Lower cover of the drive head on a knee exercise machine, beside a patient. It is wiped with disinfectant and encloses 24 V electronics. 300 a year.

Datum: knee axis; x across from the machine's middle, y rearward, z up along the cover's screws, which lean 25° rearward of plumb.

- Upper cover: x -275 to -96.5. Seen from the side, its edge runs along y from the nose (y -108, z -99) to y -82, through (-42, 42), (50, 54), (62, 85), (106, 90) and (118, 77), then along y to y 135, with a 10 mm radius at each bend.
- A gear drum of 79 mm radius about the axis, x -182 to -104, whose lid runs on out through the side at x -96.5, and a 49 mm deep post socket reaching x -217 enter from below, 10° off z.
- Screws from below (x, y): upper-cover bosses at (-261, 53), (-256, 113), (-116, 113), z 77; 8 mm tubes at (-259, -86), (-113, -86), z -46; a plate at (-245, 20), z 34.
- 12 mm power socket, 11 mm across the two flats that keep it from turning, facing down at (-150, -88), set back from the surface.
- 36 mm loudspeaker at y 84, z 64.5, on the outer side.
- Flame-retardant; no sharp edges.

The shell needs deep screw seats, a grille and a rim that matches the upper cover, all in one visible piece. Injection moulding gives that, and PC-ABS V0 meets the flame requirement.

The general wall is 2.5 mm; the flat sides are about 2.6 mm level with the knee axis, and 0.55° of draft thickens them downward. Each screw head sits at the end of an 8.5 mm well with 2 mm walls and a 3 mm floor, so the screws need not run the shell's full depth. A 30 x 18 mm well sets the power socket back. Its 12.2 mm hole has two flats 11.2 mm apart, facing along y: in a plain round the socket could turn freely, and between the flats it turns by 2.5° at most. Roots where wells meet the shell have a 1.25 mm radius, half the wall, to ease stress without a thick spot.

The opening follows the drum with 2 mm of clearance at the inner side, which 0.6° of draft narrows to 1.1 mm at the drum's outer end, and runs on along the post, so the shell slides up over both.

The loudspeaker sits behind 2 mm holes at 3.5 mm pitch, in a 40 mm pad raised 1.5 mm. Four ribs stand 4 mm over the nose rim and guide the upper cover's front. Side slides in the tool form the grille and the opening. They must form the whole of both flat sides too, whose outsides have no draft.

Left unrounded, the rims of the opening, the wells and the grille pad would be sharp, with an edge of about 50° at the two rear screw wells. So a note on the drawing has the toolmaker cut a 0.5 mm radius along all of them; the program leaves this radius out.

CAD program (CadQuery, mm):

```python
"""Bottom shell."""

import math
import cadquery as cq

CLEAR = {2: 2.4, 3: 3.4, 4: 4.5, 5: 5.5, 6: 6.6, 8: 9}  # ISO 273 medium
SLIDE_PLAY = 0.3
DRAFT = 0.6  # of the opening and the nose ribs


def polar(radius, angle, about=(0, 0)):
    return about[0] + radius * math.cos(math.radians(angle)), about[1] + radius * math.sin(math.radians(angle))


POST_X = 197
LEAN = 15
SOCKET_D = 49
SOCKET_OUT = 20
SOCKET_IN = 15
HEAD_ANGLE = 25
LEG_X = 47
THIGH_HALF = 135
HEAD_IN, HEAD_OUT, HEAD_EDGE, WALL = -96.5, -275, 9, 2.5
HEAD_X, HEAD_W = (HEAD_IN + HEAD_OUT) / 2, HEAD_IN - HEAD_OUT
APEX, CREASE, BROW, NOSE, CHIN, THROAT = (-81, 81, 12), (-104, 34, 30), (-108, -100, 60), (-107, -119, 11), (-74, -128, 20), (-53, -109, 20)
CROOK, BELLY, TAIL, TAIL_TIP, TAIL_TOP = (-17, 22, 22), (118, 39, 11), (137, 78, 11), (123, 97, 11), (106, 102, 11)
HEAD_PROFILE = [APEX, CREASE, BROW, NOSE, CHIN, THROAT, CROOK, BELLY, TAIL, TAIL_TIP, TAIL_TOP]
SEAM_BENDS = [(-82, None), (-42, 42), (50, 54), (62, 85), (106, 90), (118, None)]  # the ends lie level with the nose's and tail's widest points
SEAM_R, HEAD_REACH = 10, 200
SIDE_WALL, BOTTOM_FULLER, SIDE_DRAFT, BOSS_DRAFT = 2.7, -0.1, 0.55, 1  # the side walls' thickness level with the knee axis
SCREEN_SLOPE = math.degrees(math.atan2(TAIL_TOP[1] - APEX[1], TAIL_TOP[0] - APEX[0]))
GRILLE_AT, GRILLE_W, GRILLE_R, GRILLE_H = (84, 64.5), 40, 13, 1.5
GRILLE_HOLE, GRILLE_PITCH, GRILLE_LOBE, GRILLE_TURN = 2, 3.5, 7, 45
JACK_AT = (-150, -88)
JACK_Z = -112
JACK_WELL = (30, 18)
JACK_HOLE, JACK_HOLE_FLATS = 12.2, 11.2  # across the round, and across the two flats that keep the socket from turning
SHELL_SCREWS, SHELL_SCREW_Z = [(-261, 53), (-256, 113), (-116, 113)], 77
WELL_D, WELL_WALL, WELL_FLOOR = 8.5, 2, 3
ROOT_R = WALL / 2  # where the wells meet the shell's inside, and round the DC socket's seat
NOSE_SCREWS = [(-259, -86), (-113, -86)]
NOSE_WELL_Z = -46
FLOOR_SCREW = (-245, 20)
NOSE_TABS, TAB_T, TAB_L, TAB_H = (-240, -205, -166, -131), 1.4, 4, 4
LINK_FACE = 16
JOINT_X = LEG_X - THIGH_HALF - LINK_FACE
DRUM_R = 79
DRUM_END = SOCKET_IN - POST_X - JOINT_X
CHASSIS_Z = 34
LEG_TURN = HEAD_ANGLE - LEAN  # the post's tilt from z


def bends(path):
    """For each rounded corner (x, y, radius) of an open path: where its arc starts and ends, and the ways in and out."""
    out = []
    for before, corner, after in zip(path, path[1:], path[2:]):
        at = cq.Vector(*corner[:2])
        way_in, way_out = (at - cq.Vector(*before[:2])).normalized(), (cq.Vector(*after[:2]) - at).normalized()
        turn = math.atan2(way_in.cross(way_out).z, way_in.dot(way_out))
        reach = corner[2] * math.tan(abs(turn) / 2)
        out.append((at - way_in * reach, at + way_out * reach, way_in, way_out))
    return out


def outline(workplane, corners, inset=0):
    """A closed outline through rounded corners (x, y, radius), given anticlockwise, or its parallel further in."""
    corners = bends([corners[-1], *corners, corners[0]])
    aside = lambda way: cq.Vector(-way.y, way.x) * inset
    first = corners[-1][1] + aside(corners[-1][3])
    shape = workplane.moveTo(first.x, first.y)
    for start, end, way_in, way_out in corners:
        to = start + aside(way_in)
        shape = shape.lineTo(to.x, to.y)
        if (end - start).Length > 1e-6:
            shape = shape.tangentArcPoint(end + aside(way_out), relative=False)
    return shape.close()


def widest(corner, way):
    """Where the rounded corner of the head's profile reaches furthest along y."""
    k = HEAD_PROFILE.index(corner)
    start, _, way_in, _ = bends(HEAD_PROFILE[k - 1:k + 2])[0]
    return start.x - way_in.y * corner[2] + way * corner[2], start.y + way_in.x * corner[2]


NOSE_RIM, TAIL_RIM = widest(BROW, -1), widest(TAIL, 1)
SEAM = [(y, z or (NOSE_RIM if y < 0 else TAIL_RIM)[1], SEAM_R) for y, z in SEAM_BENDS]
SIDE_SLOPE = math.tan(math.radians(SIDE_DRAFT))
GRILLE_HOLES = [at for at in (polar(i * GRILLE_PITCH, 0, polar(j * GRILLE_PITCH, 60)) for i in range(-6, 7) for j in range(-6, 7))
                if any(math.dist(at, polar(GRILLE_LOBE, a)) < GRILLE_LOBE + 0.1 for a in (60, 180, 300))]
GRILLE = cq.Plane(origin=(HEAD_OUT, *GRILLE_AT), xDir=(0, *polar(1, GRILLE_TURN)), normal=(-1, 0, 0))


def head_body(wall=0, side=0):
    """The head's outside. With a wall: the room in the top (side 1) or bottom (-1) shell, whose sides have draft."""
    body = outline(cq.Workplane("YZ", origin=(HEAD_OUT, 0, 0)), HEAD_PROFILE, wall).extrude(HEAD_W)
    if wall:
        thick = SIDE_WALL + BOTTOM_FULLER * (side < 0) if side else wall
        corners = [(HEAD_OUT, 1, -HEAD_REACH), (HEAD_IN, -1, -HEAD_REACH), (HEAD_IN, -1, HEAD_REACH), (HEAD_OUT, 1, HEAD_REACH)]
        between = (
            cq.Workplane("XZ")
            .polyline([(x + inward * (thick + side * SIDE_SLOPE * z), z) for x, inward, z in corners])
            .close()
            .extrude(HEAD_REACH, both=True)
        )
        body = body.intersect(between)
    return body.faces("<X or >X").edges().fillet(HEAD_EDGE - wall)


def past_seam():
    """All that lies above the shells' seam."""
    first, last = (-HEAD_REACH, SEAM[0][1], 0), (HEAD_REACH, SEAM[-1][1], 0)
    corners = [first, *SEAM, last, (HEAD_REACH, HEAD_REACH, 0), (-HEAD_REACH, HEAD_REACH, 0)]
    return outline(cq.Workplane("YZ", origin=(HEAD_X, 0, 0)), corners).extrude(HEAD_REACH, both=True)


def post(diameter, length):
    """A drafted round boss or core pin, with that diameter at its tip, which grows down along -z."""
    foot = diameter / 2 + length * math.tan(math.radians(BOSS_DRAFT))
    return cq.Workplane(obj=cq.Solid.makeCone(foot, diameter / 2, length, cq.Vector(0, 0, -length)))


def rounded(width, height, radius, angle=0):
    return cq.Sketch().rect(width, height, angle).vertices().fillet(radius).reset()


def jack_well(wall=0):
    width, height, radius = JACK_WELL[0] + 2 * wall, JACK_WELL[1] + 2 * wall, 3 + wall
    spread = 20 * math.tan(math.radians(3))
    foot = rounded(width + 2 * spread, height + 2 * spread, radius + spread).moved(cq.Location(cq.Vector(0, 0, -20)))
    return (
        cq.Workplane("XY", origin=(*JACK_AT, JACK_Z + wall))
        .placeSketch(foot, rounded(width, height, radius))
        .loft(ruled=True)
        .edges(">Z")
        .fillet(wall or ROOT_R)
    )


def bottom_opening():
    """For the drum and the drive socket, which come through along the post: a cone for each, and its way out to the rear."""
    cones, ways = [], []
    start = HEAD_IN + 1
    for radius, rear, outer_face in ((DRUM_R + 2, DRUM_R + 2, JOINT_X + DRUM_END - 0.5), (SOCKET_D / 2 + 10.5, SOCKET_D / 2 + 2.5, -POST_X - SOCKET_OUT - 1)):
        depth = start - outer_face
        narrowing = depth * math.tan(math.radians(DRAFT))
        cones.append(cq.Solid.makeCone(radius, radius - narrowing, depth, cq.Vector(start, 0, 0), cq.Vector(-1, 0, 0)))
        ways.append(
            cq.Workplane("XY")
            .polyline([(start, 0), (start, rear), (outer_face, rear - narrowing), (outer_face, 0)])
            .close()
            .extrude(DRUM_R)
            .rotate((0, 0, 0), (1, 0, 0), LEG_TURN)
        )
    return cones + ways


def grille_pad():
    turn = -GRILLE_TURN + SCREEN_SLOPE
    top = rounded(GRILLE_W - 2 * GRILLE_H, GRILLE_W - 2 * GRILLE_H, GRILLE_R - GRILLE_H, turn)
    return (
        cq.Workplane(GRILLE)
        .placeSketch(rounded(GRILLE_W, GRILLE_W, GRILLE_R, turn), top.moved(cq.Location(cq.Vector(0, 0, GRILLE_H))))
        .loft(ruled=True)
    )


def grille_holes():
    return cq.Workplane(GRILLE).pushPoints(GRILLE_HOLES).circle(GRILLE_HOLE / 2).extrude(SIDE_WALL + 1, both=True)


WELLS = [((*at, SHELL_SCREW_Z), CLEAR[3] + 0.5) for at in SHELL_SCREWS] + [((*at, NOSE_WELL_Z), CLEAR[4]) for at in NOSE_SCREWS] + [((*FLOOR_SCREW, CHASSIS_Z), CLEAR[4])]
WELL_DEPTH = NOSE_WELL_Z - CHIN[1]


def bottom_wells():
    """For the DC socket and the screws' heads, each with its hole."""
    wells = jack_well()
    for at, hole in WELLS:
        wells = wells.union(post(WELL_D, WELL_DEPTH).translate((at[0], at[1], at[2] - WELL_FLOOR)))
        wells = wells.union(cq.Workplane("XY", origin=at).circle(hole / 2).extrude(-WELL_FLOOR - 1))
    r, y = JACK_HOLE / 2, JACK_HOLE_FLATS / 2
    x = math.sqrt(r**2 - y**2)
    jack_hole = (
        cq.Workplane("XY", origin=(*JACK_AT, JACK_Z + WALL))
        .moveTo(x, -y)
        .threePointArc((r, 0), (x, y))
        .lineTo(-x, y)
        .threePointArc((-r, 0), (-x, -y))
        .close()
        .extrude(-WELL_FLOOR - 1)
    )
    return wells.union(jack_hole)


def nose_rib():
    """They stand over the rim, and guide the top shell's front."""
    spread = 2 * 30 * math.tan(math.radians(DRAFT))
    upper, lower = [
        cq.Workplane("XY", origin=(0, NOSE_RIM[0] + front + TAB_L / 2, NOSE_RIM[1] + top - 30))
        .rect(TAB_T + spread, TAB_L + spread)
        .workplane(offset=30)
        .rect(TAB_T, TAB_L)
        .loft(ruled=True)
        for top, front in ((TAB_H, WALL + SLIDE_PLAY + 0.2), (0, 0))
    ]
    return upper.union(lower)


# Not drawn: the 0.5 mm radius that the tool gives the rims of the opening, the wells and the grille pad
shell = head_body().cut(head_body(WALL, -1)).cut(past_seam())
for tool in bottom_opening():
    shell = shell.cut(tool)
shell = shell.union(grille_pad())

# The wells' towers and the ribs end halfway through the wall
mid_wall = head_body(WALL / 2)
towers = jack_well(WALL)
for at, _ in WELLS:
    towers = towers.union(post(WELL_D + 2 * WELL_WALL, WELL_DEPTH).translate(at))
towers = towers.intersect(mid_wall)

# Only the edges where the towers meet the shell are rounded
own_edges = cq.Compound.makeCompound(shell.edges().vals() + towers.edges().vals())
shell = (
    shell.union(towers)
    .edges()
    .filter(lambda e: cq.Vertex.makeVertex(*e.positionAt(0.5).toTuple()).distance(own_edges) > 1e-3)
    .fillet(ROOT_R)
)

shell = shell.cut(bottom_wells())
for x in NOSE_TABS:
    shell = shell.union(nose_rib().translate((x, 0, 0)).intersect(mid_wall))
shell = shell.cut(grille_holes())

result = shell
```
